- Left-hand support for a drone's 6.6 kg drop-in battery. It carries half the weight, lines the pack up and holds it down; a plain guide stands opposite.
- Datum: pack centre in x and y; z = 0 at the underside of the pack's flange.
- Pack: case 100 × 224 mm at the flange, narrowing downward by 0.7° a side; flange 106 × 250 mm, 3 mm thick; lid top at z = 31.
- Frame: a flat web at y = 149.5, with four 4.2 mm screws coming through it at x = ±43, z = −62 and −18.
- A 14 mm cable bundle runs between guide and web.
- Connector blades engage over the last 19 mm of travel; the pack should be within 0.5 mm by then.
- Released by one gloved hand while the other lifts, with no loose parts.
- 20,000 a year.

Support, alignment and latch can be one moulding if the material springs. PA6-GF30 is stiff enough for the ledges and bends far enough for a catch.

A 2.5 mm plate stands off the web on four screw bosses, which leaves 21.6 mm behind it for the cables. Two ribbed ledges carry the flange. Rails on both sides start wide at the top and close in to follow the case's taper. Their 0.5° of mould draft widens the gap toward their tips, so the play is about 0.45 mm a side when the blades meet, just inside the 0.5 mm, and 0.2 mm when seated.

Two slots free a tongue 28 mm wide in the middle of the plate. Its hook reaches about 3 mm over the lid, with 0.4 mm of play, and a sloping top lets the pack push it aside on the way in. Letting the flange out takes 4.2 mm of bending over 45 mm of length, a strain of 1.5 × 2.5 × 4.2 / 45² = 0.8%. The tongue stands 18 mm above the lid, where a glove finds it.

The model, in CadQuery:

```python
"""Latching guide. Carries the pack's one catch: one hand bends it back while the other lifts the handle.

x and y start at the pack's centre; the underside of its flange, the brief's z = 0, is at z = 633 here.
"""

from math import hypot, radians, tan
import cadquery as cq

WALL = 2.5
FRAME_Y = 152
BEAM_T = 2.5
WEB_Y = FRAME_Y - BEAM_T
PACK_L = 106
PACK_W = 250
CASE_L = 100
PACK_RIM = 636
PACK_TOP = 664
PACK_FLANGE = 3
CATCH_HOOK = 4.6
GUIDE_Y, GUIDE_SCREWS = PACK_W / 2 + 0.4, [(x, z) for x in (-43, 43) for z in (571, 615)]
CASE_DRAFT = 0.7


def tand(angle):
    return tan(radians(angle))


def rect(length, width, r, at=((0, 0),)):
    return cq.Sketch().push(at).rect(length, width).reset().vertices().fillet(r)


def span(x0, x1, y0, y1, r):
    return rect(x1 - x0, y1 - y0, r, [((x0 + x1) / 2, (y0 + y1) / 2)])


def along_y(start):
    """A workplane in x and z, depth along -y."""
    return cq.Workplane("XZ").workplane(offset=start)


def inset(points, distance):
    """Moves the sides of a clockwise polygon inward and keeps its corners sharp."""
    moved = []
    for a, b, c in zip([points[-1], *points[:-1]], points, [*points[1:], points[0]]):
        l1, l2 = hypot(b[0] - a[0], b[1] - a[1]), hypot(c[0] - b[0], c[1] - b[1])
        n1 = ((b[1] - a[1]) / l1, (a[0] - b[0]) / l1)
        n2 = ((c[1] - b[1]) / l2, (b[0] - c[0]) / l2)
        k = distance / (1 + n1[0] * n2[0] + n1[1] * n2[1])
        moved.append((b[0] + k * (n1[0] + n2[0]), b[1] + k * (n1[1] + n2[1])))
    return moved


def drafted(points, start, depth, draft):
    """A clockwise polygon in x and z, extruded along -y; it narrows on the way."""
    near = [(x, -start, z) for x, z in points]
    far = [(x, -start - depth, z) for x, z in inset(points, depth * tand(draft))]
    sides = [
        [near[i - 1], near[i], far[i], far[i - 1]]
        for i in range(len(points))
    ]
    faces = [
        cq.Face.makeFromWires(cq.Wire.makePolygon(corners, close=True))
        for corners in (near, far, *sides)
    ]
    return cq.Workplane(obj=cq.Solid.makeSolid(cq.Shell.makeShell(faces)))


SIDES = (1, -1)


def make_battery_guide():
    """A ledge, and rails that funnel the case to within 0.5 mm before the blades meet. The arm wires pass behind it."""
    face, back, ledge, half = -GUIDE_Y, -GUIDE_Y - WALL, PACK_RIM - PACK_FLANGE, PACK_L / 2 + 0.4
    snug = [(CASE_L / 2 + 0.05 - (PACK_RIM - z) * tand(CASE_DRAFT), z) for z in (566, ledge - 13)]
    track = [*snug, (half, ledge - 3), (half, ledge + 15)]
    rail = [*track, (half + 1.4, ledge + 20), (half + WALL, ledge + 20), *[(x + WALL, z) for x, z in track[-2::-1]]]

    plate = along_y(back).placeSketch(span(-half - 3, half + 3, 560, PACK_TOP - 6, 4)).extrude(WALL)
    guide_rail = drafted(rail, face, 26, 0.5)
    ledges = along_y(face).placeSketch(rect(14, 3, 1, [(x, ledge - 1.5) for x in (-27, 27)])).extrude(11, taper=0.5)
    ribs = along_y(face).placeSketch(rect(2.2, 66, 1, [(x, ledge - 34) for x in (-27, 27)])).extrude(13.2, taper=0.5)
    bosses = (
        cq.Workplane("ZX")
        .workplane(offset=-back)
        .pushPoints([(z, x) for x, z in GUIDE_SCREWS])
        .circle(9 / 2)
        .extrude(WEB_Y + back, taper=0.5)
    )
    screw_holes = along_y(-WEB_Y).pushPoints(GUIDE_SCREWS).circle(3.6 / 2).extrude(WEB_Y + back, taper=0.6)
    return (
        plate.union(guide_rail)
        .union(guide_rail.mirror("YZ"))
        .union(ledges)
        .union(ribs)
        .union(bosses)
        .cut(screw_holes)
    )


back, hook = -GUIDE_Y - WALL, GUIDE_Y - CATCH_HOOK
slots = along_y(back).placeSketch(rect(3, 80, 1.4, [(side * 15.5, PACK_RIM + 23) for side in SIDES])).extrude(WALL)
tongue = along_y(back).placeSketch(span(-14, 14, PACK_RIM, PACK_TOP + 18, 5)).extrude(WALL)
catch = (
    cq.Workplane("YZ")
    .polyline([(GUIDE_Y, PACK_TOP + 0.4), (hook, PACK_TOP + 0.4), (hook, PACK_TOP + 1.4), (GUIDE_Y, PACK_TOP + 12)])
    .close()
    .extrude(12, both=True)
)

result = make_battery_guide().cut(slots).union(tongue).union(catch)
```
